Four memory chips on a circuit board must lose their heat to a flat aluminium face opposite them. This part fills the space between.

1. Each chip is 12 x 18 mm and gives off 1.2 W. They stand two by two, 1.2 mm apart, over a field of 25.2 x 37.2 mm.
2. The aluminium face is 1.13 mm from the chips and at least 24.7 x 36.7 mm, centred on the field.
3. Contact must hold on all four chips if the gap varies by 0.2 mm.
4. No more than 5 K may be lost between chip and metal.
5. The chips sit on solder balls, so the pressure must stay low.
6. It must stay in place on the metal while the case is closed over it, with no separate adhesive.
7. Needed: 400,000 a year.

A gap that varies, over chips that can't be pressed hard, calls for a soft filler: ceramic-filled silicone of 3 W/mK, which clings by its own tack. It is die-cut from flat sheet.

One piece covers all four chips, so there is one part to place instead of four. At 24 x 36 mm it lies 0.6 mm inside the chips' outer edges and within the metal face, which leaves room for placing error. The 1 mm corner radius suits a bent steel cutting rule and leaves no sharp corner to lift.

The sheet is 1.5 mm thick. Closed to 1.13 mm it is squeezed by 25%, and it still touches if the gap opens to 1.33 mm.

Each chip has 11.4 x 17.4 = 198 mm² of pad, so the drop is 1.2 x 0.00113 / (3 x 0.000198) = 2.3 K, under half of what is allowed.

The model, in CadQuery:

```python
"""Flash thermal pad."""

import cadquery as cq

FLASH_PAD = (24, 36, 1.5)
PAD_R = 1

result = (
    cq.Workplane("XY")
    .box(*FLASH_PAD, centered=(True, True, False))
    .edges("|Z")
    .fillet(PAD_R)
)
```
